Design the straight middle of a robot's forearm. It spans two end pieces that are bonded into it, and hides the wiring.

- Both end pieces have a spigot 74.3 mm across and 30 mm long, behind a shoulder 82 mm across that should end flush with this part
- The shoulders are 388 mm apart; the first, at the elbow, is the datum
- The glue wants 0.1 mm all round
- The tool face lies 177 mm beyond the second shoulder and carries 12 kg
- Bending of this part alone may lower the tool by 0.2 mm at most under that load
- Peak bending 430 N m at the elbow, twist 70 N m
- 600 a year; indoor use, painted like the rest of the arm

Stiffness decides, not strength. Tube of 82 × 4 mm in 6061-T6 has a second moment of 747,000 mm⁴. With 118 N at the tool, 565 mm from the elbow end, it lowers the tool by 118 × (565³ − 177³) / (3 × 69,000 × 747,000) = 0.13 mm.

Stock tube sawn to length keeps the work small: both ends are faced to 388 mm and bored to 74.5 mm, 31 mm deep. The 74 mm stock bore leaves 0.25 mm on each side for the cutter to clean up, so the glue gets a true seat. The extra 1 mm of depth lets the shoulders, not the spigots' ends, set the length. Lead-in chamfers of 0.5 mm help the spigots in.

At the bored ends the wall is 3.75 mm, and 430 N m stresses it to 430,000 × 41 / 707,000 = 25 MPa, far below the alloy's yield.

The model, in FreeCAD:

```python
"""Forearm tube."""

import FreeCAD as App
import Part
from FreeCAD import Vector

LEAD = 0.5  # lead-in chamfer
TUBE = 82
TUBE_WALL = 4
TUBE_LENGTH = 388
TUBE_SEAT = 74.5
TUBE_LAP = 30


def make_forearm_tube():
    bore, lap, end = TUBE - 2 * TUBE_WALL, TUBE_LAP + 1, TUBE_LENGTH
    seat = TUBE_SEAT / 2
    tube = Part.makeCylinder(TUBE / 2, end)
    tube = tube.cut(Part.makeCylinder(bore / 2, end))
    tube = tube.cut(Part.makeCylinder(seat, lap))
    tube = tube.cut(Part.makeCylinder(seat, lap, Vector(0, 0, end - lap)))
    tube = tube.cut(Part.makeCone(seat + LEAD, seat, LEAD))
    tube = tube.cut(Part.makeCone(seat, seat + LEAD, LEAD, Vector(0, 0, end - LEAD)))
    return tube.removeSplitter()


result = make_forearm_tube()
Part.show(result)
```
